This is the fixed frame of a drone motor, between the arm and everything else. Depths run from the arm's plane, radii from the axis; leads leave at 0°.

- Arm: an open frame 75 mm across; M4 screws, four on a 50 mm circle from 0°, four on 66 mm from 45°.
- Bearings 28 x 7 at depths 2.8 and 13.5. The upper is fixed; a 27.6 x 23 spring washer with shim, 1.6 high, pushes the lower one down.
- Stator core: bore 76, depth 10.6 to 20.4; 3 mm round key centred at radius 38.5, 180°. Wires above reach depth 3.9 at radius 41 and 7 at radius 48.
- Lead grommet: foot 11.7 x 6.7 at radius 43.5.
- Rotor: 108 across, top at depth 9.5.

Loads: 150 N pulling the rotor off the arm, 4 N m, a 100 N thumb on the outer edge. Cooling air passes through; spray outside. 3,000 a year.

Eight spokes give each arm screw its own beam and leave windows for air. Seven are 8 mm wide, with a 3.8 mm flange over a 5.2 mm web; the one at 0° flares to hold the 12 x 7 lead slot.

The thumb settles the material. Beyond the arm's frame the spokes slope over the wires to a rim 0.8 mm above the rotor, and are only 1.6 mm thick at radius 42. There 100 N × 11 mm gives 320 MPa, or 385 beside the lead slot. 7075-T6 yields near 480, 6061 near 275; the rim between spokes needs testing.

The upper bearing presses into 27.98 against a 2.1 mm shoulder, which takes the thrust. The lower slides in 28.01, so the washer can move it. The core's seat is 75.94, leaving 0.03 mm a side for adhesive, with a round groove for the key.

It is turned, then milled from both sides. Anodising protects it from spray.

The model, in CadQuery:

```python
"""Base, with the arm's plane up, at z = 34: a depth d lies at z = 34 - d. The leads leave on +x."""

import math
import cadquery as cq

OUTER_R = 54
HEIGHT = 34
EDGE = 0.3  # broken edges and lead-ins
BEARING_D = 28
BEARING_W = 7
UPPER_SEAT_D = BEARING_D - 0.02  # a press fit
LOWER_SEAT_D = BEARING_D + 0.01  # the outer ring slides under the washer's push
LOWER_BEARING_Z = 13.5
UPPER_BEARING_Z = 24.2
LOWER_BEARING_TOP = LOWER_BEARING_Z + BEARING_W
WAVE_BORE = 23
WAVE_H = 1.4
SEAT_SHIM_T = 0.2  # keeps the washer's crests off the aluminium
SHOULDER_Z = LOWER_BEARING_TOP + WAVE_H + SEAT_SHIM_T
SHOULDER_D = WAVE_BORE  # over the whole washer, and clear of the upper bearing's sunk shield
FLAT_R = 38  # the mounting face
RIM_TOP, RIM_BOTTOM, RIM_IN_R = 26.5, 25.3, 51.4
VAULT_Z, VAULT_R, VAULT_END_R = 30.4, 42, 51  # the hollow under the sloping spokes, which leaves the rim its full depth
VAULT_FILLET = 1
BASE_BOTTOM = LOWER_BEARING_Z
HUB_R = 18
SEAT_IN_R, SEAT_OUT_R, SEAT_TOP = 36.2, 38.6, 30
SEAT_D = 75.94  # the glue line in the core's bore comes off the seat
SPOKES, SPOKE_W = 8, 8
WIDE_ROOT, WIDE_FLARE = 1.6, 10  # the cable spoke: half width at the axis, degrees a side
HUB_CORNER, RIM_CORNER = 2.6, 3
UNDERCUT = 1.4  # each side of a spoke's web, under its flange; the web is left whole round the tapped holes
FLANGE_UNDERSIDE, WEB_HUB_R, WEB_CORNER = 30.2, 16.5, 3.1
MOUNT_CIRCLES = ((25, 0), (33, 45))  # radius and first angle: 4 x M4 on 50, and 4 x M4 on 66
M4, M4_CORE = 4, 3.3
MOUNT_THREAD, MOUNT_DRILL = 7, 9.5  # depths
EXIT_X, EXIT_L, EXIT_W = 43.5, 12, 7  # the slot for the leads
KEY_X = -38.5
KEYWAY_R = 1.6
SHEET, SHEETS = 0.2, 49  # thin, as the field turns at up to 1.6 kHz
STACK = SHEET * SHEETS
CORE_Z = 18.5  # the middle of the stack
CORE_TOP = CORE_Z + STACK / 2


def polar(angle, r):
    return (r * math.cos(math.radians(angle)), r * math.sin(math.radians(angle)))


def windows(inner_r, outer_r, inner_corner, outer_corner, undercut=0):
    """The eight openings between the spokes."""
    root = WIDE_ROOT - undercut / math.cos(math.radians(WIDE_FLARE))
    tip = root + OUTER_R * math.tan(math.radians(WIDE_FLARE))
    plan = cq.Sketch().circle(outer_r).circle(inner_r, mode="s")
    for k in range(1, SPOKES):
        angle = k * 360 / SPOKES
        plan = plan.push([polar(angle, OUTER_R / 2)]).rect(OUTER_R, SPOKE_W - 2 * undercut, angle=angle, mode="s")
    plan = plan.reset().polygon(
        [(0, -root), (OUTER_R, -tip), (OUTER_R, tip), (0, root), (0, -root)], mode="s"
    )
    for r, corner in ((inner_r, inner_corner), (outer_r, outer_corner)):
        if corner > 0:
            plan = (
                plan.reset()
                .vertices()
                .filter(lambda v: abs(math.hypot(v.X, v.Y) - r) < 0.01)
                .fillet(corner)
            )
    return plan.reset()


def mount_holes():
    return [polar(first + 90 * k, r) for r, first in MOUNT_CIRCLES for k in range(4)]


seat, upper, lower, shoulder = SEAT_D / 2, UPPER_SEAT_D / 2, LOWER_SEAT_D / 2, SHOULDER_D / 2
profile = [
    (upper + EDGE, HEIGHT), (upper, HEIGHT - EDGE), (upper, UPPER_BEARING_Z), (shoulder, UPPER_BEARING_Z),
    (shoulder, SHOULDER_Z), (lower, SHOULDER_Z), (lower, BASE_BOTTOM + EDGE), (lower + EDGE, BASE_BOTTOM),
    (seat - EDGE, BASE_BOTTOM), (seat, BASE_BOTTOM + EDGE), (seat, CORE_TOP), (SEAT_OUT_R, CORE_TOP),
    (SEAT_OUT_R, VAULT_Z), (VAULT_R, VAULT_Z), (VAULT_END_R, RIM_BOTTOM), (OUTER_R, RIM_BOTTOM),
    (OUTER_R, RIM_TOP), (FLAT_R, HEIGHT),
]
half = (
    cq.Sketch()
    .polygon(profile + profile[:1])
    .vertices()
    .filter(lambda v: abs(v.Y - VAULT_Z) < 0.01)
    .fillet(VAULT_FILLET)
    .reset()
)
base = cq.Workplane("XZ").placeSketch(half).revolve(360, (0, 0, 0), (0, 1, 0))

# Pockets from the rotor side, which leave the hub, the stator seat and a web under each spoke
base = base.cut(
    cq.Workplane("XY")
    .placeSketch(windows(WEB_HUB_R, SEAT_IN_R, WEB_CORNER, WEB_CORNER, UNDERCUT))
    .extrude(FLANGE_UNDERSIDE)
)

# Windows from hub to rim, down to the top of the seat; over the coils they go through
base = base.cut(
    cq.Workplane("XY", origin=(0, 0, SEAT_TOP))
    .placeSketch(windows(HUB_R, RIM_IN_R, HUB_CORNER, RIM_CORNER))
    .extrude(HEIGHT)
)
base = base.cut(
    cq.Workplane("XY")
    .placeSketch(windows(SEAT_OUT_R + VAULT_FILLET, RIM_IN_R, 0, RIM_CORNER))
    .extrude(HEIGHT)
)

# Slot for the leads
base = base.cut(
    cq.Workplane("XY", origin=(EXIT_X, 0, RIM_BOTTOM)).slot2D(EXIT_L, EXIT_W, 90).extrude(HEIGHT)
)

# Keyway for the core
base = base.cut(cq.Workplane("XY", origin=(KEY_X, 0, 0)).circle(KEYWAY_R).extrude(CORE_TOP))

base = (
    base.copyWorkplane(cq.Workplane("XY", origin=(0, 0, HEIGHT)))
    .pushPoints(mount_holes())
    .cskHole(M4, M4 + 0.3, 90, depth=MOUNT_THREAD)
    .pushPoints(mount_holes())
    .hole(M4_CORE, MOUNT_DRILL)
)

result = base
```
